- Roofs the gap between a cart's end plate and its sprung bumper bar, so that dirt and fingers stay out. Datum: the end plate's outer face, y outward; z from the floor, mm.
- End plate: 9.5 thick, top at z = 425, may be tapped.
- Housing above: its lower edge is at z = 431.
- Bumper bar: 1,280 long; top flange at z = 415 to 418. At rest the flange spans y = 38 to 80; the bar moves in by 35, so the flange then spans 3 to 45.
- The bar must never touch the apron, nor show a gap at rest.
- Two on each cart: 48 a year.

The bar's stroke sets the roof's reach. At rest the flange begins at y = 38, so the roof must pass that. Fully pressed, the bar's face stands at 45, and the roof should stay behind it. I let it reach 42 mm: 4 mm of overlap at rest, and 3 mm behind the face at full stroke.

The sheet must fit in the last 3 mm between flange and end plate. At 1.9 mm it leaves 1 mm, which rules out thicker stock.

One bend makes the piece. The back leg lies against the end plate and runs from z = 386 to 431, level with the housing's edge. The roof falls 9.5 mm to its lip, so it sheds dirt outward, and it clears the flange by 2 mm. The apron is 1,280 mm long, like the bar.

Four M5 screws at z = 398 hold the leg, below the sliding flange. The exposed edges are broken before painting.

The model, in CadQuery:

```python
"""Bumper apron."""

import math

import cadquery as cq

COVER_T = 1.9
BEAM_T = 6.35
BEND_R = 2
CLEAR = {3: 3.4, 4: 4.5, 5: 5.5, 6: 6.6, 8: 9, 10: 11, 12: 13.5, 16: 17.5}
FRAME_TOP = 425
FLOOR_TOP = FRAME_TOP + BEAM_T
BUMPER_L = 1280
BUMPER_H = 110
BUMPER_Z = 363
APRON_OUT, APRON_GAP, APRON_BOTTOM = 42, 2, 386  # with the bumper's top flange, which slides under it, it makes the ledge below the housing
APRON_TIP = BUMPER_Z + BUMPER_H / 2 + APRON_GAP + COVER_T
APRON_SCREW_XS, APRON_SCREW_Z = (-540, -180, 180, 540), 398

slope = math.atan2(FLOOR_TOP - APRON_TIP, APRON_OUT)
inner_z = FLOOR_TOP - COVER_T * math.cos(slope) / (1 - math.sin(slope))

result = (
    cq.Workplane("YZ")
    .polyline([
        (APRON_OUT, APRON_TIP),
        (0, FLOOR_TOP),
        (0, APRON_BOTTOM),
        (COVER_T, APRON_BOTTOM),
        (COVER_T, inner_z),
        (APRON_OUT - COVER_T * math.sin(slope), APRON_TIP - COVER_T * math.cos(slope)),
    ])
    .close()
    .extrude(BUMPER_L / 2, both=True)
    .edges(cq.selectors.NearestToPointSelector((0, COVER_T, inner_z)))
    .fillet(BEND_R)
    .edges(cq.selectors.NearestToPointSelector((0, 0, FLOOR_TOP)))
    .fillet(BEND_R + COVER_T)
)

screw_holes = (
    cq.Workplane("XZ")
    .pushPoints([(x, APRON_SCREW_Z) for x in APRON_SCREW_XS])
    .circle(CLEAR[5] / 2)
    .extrude(-COVER_T)
)

result = result.cut(screw_holes)
```
